The pelvis of a 43 kg walking robot joins both legs to the trunk. It is split across; this is the front half, 300 a year. Datum: midway between the hip drives, y back, z up.

- Rear half: meets at y = 0. M4 screws come from it at x = ±49, z = 72 and 118; 3 mm dowels at x = ±54, z = 95.
- Hip drives, 86 mm: axes through (±76, 0, 0), outer ends 15° down, faces 0.5 inboard of these points, pilot 67, M3 threads on an 81 circle, six a side here. Each passes 145 N m.
- Waist drive: vertical axis at the datum, face at z = 141.5, pilot 47, four M3 threads here on a 56 circle.
- Thrust bearing 70 × 95 × 4.5 round it, top at z = 144.5, pressed down with up to 3.5 kN.
- Camera, 44 × 18 face: back at y = −56, z = 48. Its bracket needs M3 threads at x = ±15, z = 70.
- Window, 62 × 62 × 1.5: centre at y = −78, z = 31, facing 11° down.

Three drives at odd angles have to sit in one stiff box. I cast the half in A356 by investment casting, with a 3.5 mm wall, and mill the seats after heat treatment. Each drive's pilot bore and seat are cut in one set-up, so they stay square to each other on the tilted axes.

The hip flanges are 4 mm thick and the waist's is 3. Countersunk holes let the screws lie flush, as the driven links turn close in front. A 101 mm ring at the waist leaves a 2.8 mm rim round the thrust bearing's groove.

The rear half's screws end in this one: four M4 threads, 9.1 mm deep, in posts tied to the side walls. So no screw head shows in front.

A 42 × 16 opening lets the camera look out. Two posts above it carry the bracket, and the window is taped into a recess with 0.6 mm round its edge.

The part in FreeCAD (millimetres):

```python
"""Pelvis front."""

import math
import FreeCAD as App
import Part
from FreeCAD import Vector

HIP_X = 76
HIP_TILT = 15
WAIST_UP = 142
LEAD_IN = 0.3
HOUSING_FACE = -0.5
DOWEL_D = 3
DOWEL_L = 8


class Module:
    """The sizes of one joint module, and the levels that follow from them."""

    def __init__(self, d, length, pilot, flange, mount_r, mount_m, mount_count):
        self.d = d
        self.length = length
        self.pilot = pilot
        self.mount_r = mount_r
        self.mount_m = mount_m
        self.flange_top = HOUSING_FACE + flange
        self.mount_angles = [(k + 0.5) * 360 / mount_count for k in range(mount_count)]


SMALL = Module(d=62, length=60, pilot=47, flange=3, mount_r=28, mount_m=3, mount_count=8)
LARGE = Module(d=86, length=62, pilot=67, flange=4, mount_r=40.5, mount_m=3, mount_count=12)
PITCH = {3: 0.5, 4: 0.7}
CLEAR = {3: 3.4}
COUNTERBORE = {4: 7.6}
WALL = 3.5
PELVIS = [(-43, 28, -38, 32, 3), (-35, 38, -54, 48, 3.2), (-12, 48, -69, 64, 3.5), (20, 56, -80, 72, 3.8), (65, 60, -86, 74, 4),
          (105, 61, -84, 72, 3.6), (126, 59, -70, 64, 3), (136, 50, -54, 54, 2.4)]
PELVIS_BROW, PELVIS_BROW_FRONT = [(-90, 82), (-61, 134), (-90, 134)], [(-20, 80), (20, 80), (46, 136), (-46, 136)]
HIP_RING_D, WAIST_D = 96, 101
X, Y, Z = Vector(1, 0, 0), Vector(0, 1, 0), Vector(0, 0, 1)
ACROSS = App.Placement(Vector(), App.Rotation(Y, Z, X))  # Z along X
ACROSS_BACK = App.Placement(Vector(), App.Rotation(Y, -Z, -X))  # Z along -X
FORWARD = App.Rotation(X, 90)  # Z along -Y
FAR, GROOVE_W = 500, 13

STOCK = 0.8
CAST_SEAT = HOUSING_FACE - STOCK
DOWEL_POST_D = 8
WAIST_HOUSING = App.Placement(Vector(0, 0, WAIST_UP), App.Rotation(Z, 90))  # X toward the back
HIP_PITCH_HOUSINGS = [App.Placement(Vector(HIP_X, 0, 0), App.Rotation(Y, HIP_TILT)) * ACROSS,
                      App.Placement(Vector(-HIP_X, 0, 0), App.Rotation(Y, -HIP_TILT)) * ACROSS_BACK]  # X toward the back
SEAM_M = 4
SEAM_SCREWS = [(x, 0, z) for z in (118, 72) for x in (49, -49)]
SEAM_DOWELS = [(54, 0, 95), (-54, 0, 95)]
PELVIS_WINDOW = App.Placement(Vector(0, -78, 31), App.Rotation(X, Z, Vector(0, -1, -0.19)))
PELVIS_PANE = [(-19, -31), (19, -31), (31, 8), (24, 31), (-24, 31), (-31, 8)]
PELVIS_CAMERA = Vector(0, -56, 48)
CAMERA_SCREWS = 30
CAMERA_POSTS_UP = 22
THRUST = (70, 95)
THRUST_H = 4.5


def polar(r, angle, z=0):
    return Vector(r * math.cos(math.radians(angle)), r * math.sin(math.radians(angle)), z)


def turned(angle):
    return App.Placement(Vector(), App.Rotation(Z, angle))


def flat(outline, place, grow=0):
    """A face from its (x, y) outline."""
    points = [Vector(u, v, 0) for u, v in outline]
    face = Part.Face(Part.makePolygon(points + points[:1]))
    if grow:
        face = face.makeOffset2D(grow, 2)
    return face.transformed(place.toMatrix())


def spun(outline, place):
    """A body of revolution about Z from its (radius, z) outline."""
    points = [Vector(r, 0, z) for r, z in outline]
    face = Part.Face(Part.makePolygon(points + points[:1]))
    return face.revolve(Vector(), Z, 360).transformed(place.toMatrix())


def oval(z, x, y0, y1, n, count=24, start=120):
    """Points round one section, from an angle on."""
    points = []
    for k in range(count):
        way = polar(1, 360 * (k + 0.5) / count + start)
        size = (abs(way.x) ** n + abs(way.y) ** n) ** (1 / n)
        points.append(Vector(x * way.x / size, (y0 + y1 + (y1 - y0) * way.y / size) / 2, z))
    return points


def even(rows, count):
    """Rows at even steps, on curves that pass through the given ones and never overshoot them."""
    steps = [math.hypot(b[0] - a[0], max(abs(v - u) for u, v in zip(a[1:4], b[1:4]))) for a, b in zip(rows, rows[1:])]
    rates = [[(v - u) / h for u, v in zip(a, b)] for a, b, h in zip(rows, rows[1:], steps)]
    slopes = [rates[0], *([2 * p * q / (p + q) if p * q > 0 else 0 for p, q in zip(a, b)] for a, b in zip(rates, rates[1:])), rates[-1]]
    out = []
    for i in range(count):
        s, k = i * sum(steps) / (count - 1), 0
        while k < len(steps) - 1 and s > steps[k]:
            s, k = s - steps[k], k + 1
        t, h = s / steps[k], steps[k]
        out.append([(1 + 2 * t) * (1 - t) ** 2 * a + t * (1 - t) ** 2 * h * p + t * t * (3 - 2 * t) * b + t * t * (t - 1) * h * q
                    for a, b, p, q in zip(rows[k], rows[k + 1], slopes[k], slopes[k + 1])])
    return out


def body(rows, wall=0):
    """A smooth solid along Z through the rows; with a wall, the room inside it."""
    if wall:
        near = [(rows[max(k - 1, 0)], rows[min(k + 1, len(rows) - 1)]) for k in range(len(rows))]
        rows = [(r[0], *(r[i] + wall * min(2.2, math.hypot(1, (b[i] - a[i]) / (b[0] - a[0]))) * (1 if i == 2 else -1) for i in (1, 2, 3)), r[4])
                for r, (a, b) in zip(rows, near)]
    wires = []
    for row in even(rows, 2 * len(rows)):
        points = oval(*row)
        curve = Part.BSplineCurve()
        curve.interpolate(Points=points, PeriodicFlag=True, Parameters=[float(k) for k in range(len(points) + 1)])
        wires.append(Part.Wire([curve.toShape()]))
    return Part.makeLoft(wires, True, False, False, 8)


def wheel(d, z0, z1, place, edge=1.5):
    return spun([(0, z0), (d / 2 - edge, z0), (d / 2, z0 + edge), (d / 2, z1 - edge), (d / 2 - edge, z1), (0, z1)], place)


def pelvis_skin():
    brow = flat(PELVIS_BROW, ACROSS).extrude(X * (2 * FAR)).translated(X * -FAR)
    front = [Vector(x, -FAR, z) for x, z in PELVIS_BROW_FRONT]
    brow = brow.common(Part.Face(Part.makePolygon(front + front[:1])).extrude(Y * (2 * FAR)))
    waist = wheel(WAIST_D, 120, WAIST_UP + SMALL.flange_top, turned(60), 0.5)
    hips = [wheel(HIP_RING_D, -50, LARGE.flange_top, place * turned(angle), 1) for place, angle in zip(HIP_PITCH_HOUSINGS, (-80, 80))]
    return body(PELVIS).cut(brow).fuse([waist, *hips]).removeSplitter()


def housing_room(m, place, depth, gap):
    """The room for a module's housing, with its faced seat and the pilot bore."""
    room, seat, bore = (m.d + gap) / 2, (m.d + 0.6) / 2, m.pilot / 2
    return spun([(0, -depth), (room, -depth), (room, CAST_SEAT), (seat, CAST_SEAT), (seat, HOUSING_FACE), (bore, HOUSING_FACE),
                 (bore, m.flange_top - LEAD_IN), (bore + LEAD_IN, m.flange_top), (0, m.flange_top)], place)


def flange_holes(m, place):
    """The countersunk holes by which the front half holds a module's housing."""
    r, head, top, end = CLEAR[m.mount_m] / 2, 2.24 * m.mount_m / 2, m.flange_top, HOUSING_FACE - 1
    outline = [(0, end), (r, end), (r, top - head + r), (head, top), (head, top + 0.5), (0, top + 0.5)]
    return [spun(outline, place * App.Placement(polar(m.mount_r, a), App.Rotation()))
            for a in m.mount_angles if math.cos(math.radians(a)) < 0]


def post(x, z, d):
    """A post from front to back, tied by a rib to the wall that lies toward one side."""
    r, side = d / 2, math.copysign(1, x)
    a, b = Vector(x + 40 * side, -FAR, z - r), Vector(x, -FAR, z - r)
    c, e = Vector(x, -FAR, z + r), Vector(x + 40 * side, -FAR, z + r)
    outline = Part.Wire([Part.LineSegment(a, b).toShape(), Part.Arc(b, Vector(x - r * side, -FAR, z), c).toShape(),
                         Part.LineSegment(c, e).toShape(), Part.LineSegment(e, a).toShape()])
    return Part.Face(outline).extrude(Y * (2 * FAR))


def tap_room(d):
    """The core hole under a blind thread."""
    return min(3 * PITCH[d], 2.4)


def tap(at, d, depth):
    """A blind threaded hole toward the front. Threads are plain."""
    r, tip = d / 2, math.tan(math.radians(20))
    core, floor = r - PITCH[d] / 2, depth + tap_room(d)
    return spun([(0, 0), (r, 0), (r, depth), (core, depth), (core, floor), (0, floor + core * tip)], App.Placement(Vector(*at), FORWARD))


def ream(at, d, depth):
    """A blind dowel hole toward the front."""
    r, tip = d / 2, math.tan(math.radians(20))
    return spun([(0, 0), (r + LEAD_IN, 0), (r, LEAD_IN), (r, depth), (r - 0.1, depth), (r - 0.1, depth + 0.6),
                 (0, depth + 0.6 + (r - 0.1) * tip)], App.Placement(Vector(*at), FORWARD))


def camera_posts():
    return [PELVIS_CAMERA + Vector(s * CAMERA_SCREWS / 2, 0, CAMERA_POSTS_UP) for s in (1, -1)]


def pelvis_room():
    """The room inside the pelvis, less the window's wall and the posts."""
    brow = flat(PELVIS_BROW, ACROSS, WALL).extrude(X * (2 * FAR)).translated(X * -FAR)
    low, high = PELVIS[0][0] + WALL, PELVIS[-1][0] - WALL
    room = body(PELVIS, WALL).cut([brow, Part.makeBox(2 * FAR, 2 * FAR, FAR, Vector(-FAR, -FAR, low - FAR)),
                                   Part.makeBox(2 * FAR, 2 * FAR, FAR, Vector(-FAR, -FAR, high))])
    window = Part.makeBox(2 * FAR, 2 * FAR, 32.5, Vector(-FAR, -FAR, -2.5)).transformed(PELVIS_WINDOW.toMatrix())
    room = room.cut(Part.makeBox(120, 2 * FAR, 70, Vector(-60, -FAR, -4)).common(window))
    room = room.cut([Part.makeCylinder(4, 60, p, -Y) for p in camera_posts()])
    room = room.cut([*(post(x, z, COUNTERBORE[SEAM_M] + 4.4) for x, y, z in SEAM_SCREWS),
                     *(post(x, z, DOWEL_POST_D) for x, y, z in SEAM_DOWELS)])
    return max(room.Solids, key=lambda s: s.Volume)


def pelvis_whole():
    pelvis = pelvis_skin().cut(pelvis_room())
    pelvis = pelvis.cut([housing_room(SMALL, WAIST_HOUSING, 30, 1),
                         *(housing_room(LARGE, place, LARGE.length, 2) for place in HIP_PITCH_HOUSINGS)])
    camera = Part.makeBox(42, FAR, 16, PELVIS_CAMERA + Vector(-21, -FAR, -8))
    pelvis = pelvis.cut(camera)
    return pelvis.cut(flat(PELVIS_PANE, PELVIS_WINDOW, 0.6).extrude(Y * -30))


# the front half, up to the split
piece = pelvis_whole().cut(Part.makeBox(2 * FAR, FAR, 2 * FAR, Vector(-FAR, 0, -FAR))).removeSplitter()

groove_r, groove_top = (THRUST[1] + 0.4) / 2, SMALL.flange_top
groove = spun([(groove_r - GROOVE_W, groove_top - THRUST_H), (groove_r, groove_top - THRUST_H),
               (groove_r, groove_top), (groove_r - GROOVE_W, groove_top)], WAIST_HOUSING)

cuts = [tap(p, SEAM_M, 2 * SEAM_M + 1.1) for p in SEAM_SCREWS]
cuts += [ream(p, DOWEL_D, DOWEL_L / 2) for p in SEAM_DOWELS]
cuts += [tap(p, 3, 7.3) for p in camera_posts()]
cuts += [*flange_holes(SMALL, WAIST_HOUSING), groove]
for place in HIP_PITCH_HOUSINGS:
    cuts += flange_holes(LARGE, place)

result = piece.cut(cuts).removeSplitter()
Part.show(result)
```
